A quarter turn of a lever clamps the saw's vise. The lever sits in a steel sleeve with a right-handed Tr36x8 (P4) two-start thread, which pushes the lead screw 2 mm forward. This part is the fixed nut for that sleeve.

It mounts on the vise bed's flat end, the datum for all lengths. The bed has a 46 mm bore round the screw's axis, in a 14 mm wall. Its end face reaches 61 mm to each side of the axis but only 31 mm below it.

When clamped, the sleeve's thread reaches 10 mm into the bore and its disc stands 24 mm in front of the bed. The thread has its full height from 14 mm in front of the bed to 7 mm inside. An M8 stop screw in the disc, 28 mm from the axis, ends 13 mm from the bed. It swings through the 90 degrees centred below the axis, and the nut must stop it at both ends. With the sleeve clamped, the middle of a thread groove lies 3 mm in front of the bed, 26 degrees below the horizontal on the stop screw's side.

Clamping pulls the nut off the bed with up to 4.9 kN. Yearly need: 1,200.

The pull of 4.9 kN decides both thread length and screws. A 20 mm flange and a 10 mm pilot together give 30 mm of nut, in which 21 mm of full thread engage. The flanks then see 4900 / (pi x 34 x 2 x 21 / 4) = 4.4 MPa, an easy pressure for greased steel on iron. The pilot, 45.94 mm in the 46 mm bore, centres the nut.

Nearly every surface is round, so I turn it from continuously cast ductile iron bar.

Four M6 screws hold the flange, each with 4900 / 4 = 1.2 kN, or 61 MPa. They sit in pairs to the left and right, because the bed's face ends 31 mm below the axis. That leaves the bottom free for a curved slot, 9 mm wide and 8 deep, whose ends stop the screw after 90 degrees. Its floor stays 1 mm clear of the screw's tip. That holds only if the thread is cut in step with the slot, as drawn: 45 degrees out, the sleeve can sit 1 mm deeper, and the tip touches. The flange leaves 4 mm to the disc.

CAD program (CadQuery, mm):

```python
"""Cam nut. Screwed to the bed's end; a curved slot in its face limits the lever's swing."""

from math import ceil, cos, radians, sin, tan
import cadquery as cq

BED_X0 = -497
CAM_D, CAM_LEAD, CAM_STARTS, CAM_SWING = 36, 8, 2, 90  # Tr36x8 (P4), right-handed
CAM_X = -545
CAM_DISC_T = 24
CAM_L = 58
CAM_NUT_D, CAM_NUT_T, CAM_PILOT, CAM_PILOT_L, CAM_SCREW_R, CAM_STOP_ANGLE = 74, 20, 46, 10, 28, 315
LEVER_LEAN = 26


def polar(r, angle, centre=(0, 0)):
    return centre[0] + r * cos(radians(angle)), centre[1] + r * sin(radians(angle))


CAM_SCREWS = [polar(CAM_SCREW_R, side + turn) for side in (0, 180) for turn in (-16, 16)]


def trapezoid_root(d, pitch):
    """Diameter and width of an inside trapezoidal thread's root."""
    return d + 0.5, 0.35 * pitch


def trapezoid(d, lead, start, end, starts, x, lean):
    """The turns of an inside trapezoidal thread's grooves along x, measured from x and turned by lean."""
    pitch = lead / starts
    root, width = trapezoid_root(d, pitch)
    rise = pitch / 2 + 0.5
    crest = width / 2 + rise * tan(radians(15))
    groove = [
        (root / 2, -width / 2),
        (root / 2 - rise, -crest),
        (root / 2 - rise, crest),
        (root / 2, width / 2),
    ]
    helix = cq.Wire.makeHelix(lead, lead, d / 2)
    turn = cq.Workplane("XZ").polyline(groove).close().sweep(helix, isFrenet=True, clean=False).val()
    at = cq.Location(cq.Plane.named("YZ", (x, 0, 0)))
    return cq.Workplane().newObject([
        turn.moved(at * cq.Location((0, 0, start + k * lead), (0, 0, 1), 360 * s / starts + lean))
        for k in range(ceil((end - start) / lead))
        for s in range(starts)
    ])


THREAD_CHAMFER = 2.5  # at both ends of a trapezoidal thread, to past its root, so that it leaves no feather edge


def countersunk(core, start, end):
    """The (x, r) corners of a nut's core hole, chamfered at both ends."""
    r = core / 2
    return [(start, r + THREAD_CHAMFER), (start + THREAD_CHAMFER, r), (end - THREAD_CHAMFER, r), (end, r + THREAD_CHAMFER)]


CAM_NUT_CORE = countersunk(CAM_D - CAM_LEAD / CAM_STARTS, -CAM_NUT_T, CAM_PILOT_L)
CAM_SLOT = CAM_SCREW_R, CAM_STOP_ANGLE - CAM_SWING + 0.7, CAM_SWING - 1.4  # radius, start and sweep
CAM_SLOT_DEPTH, CAM_STOP_D = 8, 8
CAM_THREAD = CAM_DISC_T + 5  # where the sleeve's grooves start


def cam_nut_blank():
    """Flange and pilot; x = 0 lies on the bed's end."""
    return (
        cq.Workplane("YZ", origin=(-CAM_NUT_T, 0, 0))
        .circle(CAM_NUT_D / 2)
        .extrude(CAM_NUT_T)
        .faces("<X").edges().fillet(2)
        .faces(">X").edges().fillet(0.5)
        .faces(">X").workplane(origin=(0, 0, 0))
        .circle(CAM_PILOT / 2 - 0.03)
        .extrude(CAM_PILOT_L)
        .faces(">X").edges().chamfer(1)
    )


def slot_arc(radius, start, sweep, width, depth):
    """A curved slot with round ends, cut into the flange's outer face."""
    end, middle, half = start + sweep, start + sweep / 2, width / 2
    return (
        cq.Workplane("YZ", origin=(-CAM_NUT_T, 0, 0))
        .moveTo(*polar(radius + half, start))
        .threePointArc(polar(radius + half, middle), polar(radius + half, end))
        .threePointArc(polar(half, end + 90, polar(radius, end)), polar(radius - half, end))
        .threePointArc(polar(radius - half, middle), polar(radius - half, start))
        .threePointArc(polar(half, start - 90, polar(radius, start)), polar(radius + half, start))
        .close()
        .extrude(depth)
    )


core = (
    cq.Workplane("XY")
    .polyline([(-CAM_NUT_T, 0), *CAM_NUT_CORE, (CAM_PILOT_L, 0)])
    .close()
    .revolve(360, (0, 0, 0), (1, 0, 0))
)
swing = slot_arc(*CAM_SLOT, CAM_STOP_D + 1, CAM_SLOT_DEPTH)
thread = trapezoid(
    CAM_D, CAM_LEAD, CAM_THREAD - 0.75 * CAM_LEAD, CAM_L + 2, CAM_STARTS, CAM_X - BED_X0, -LEVER_LEAN
)

result = (
    cam_nut_blank()
    .cut(core)
    .faces("<X").workplane(origin=(0, 0, 0))
    .pushPoints(CAM_SCREWS)
    .cboreHole(6.6, 11, 7)
    .cut(swing)
    .cut(thread)
)
```
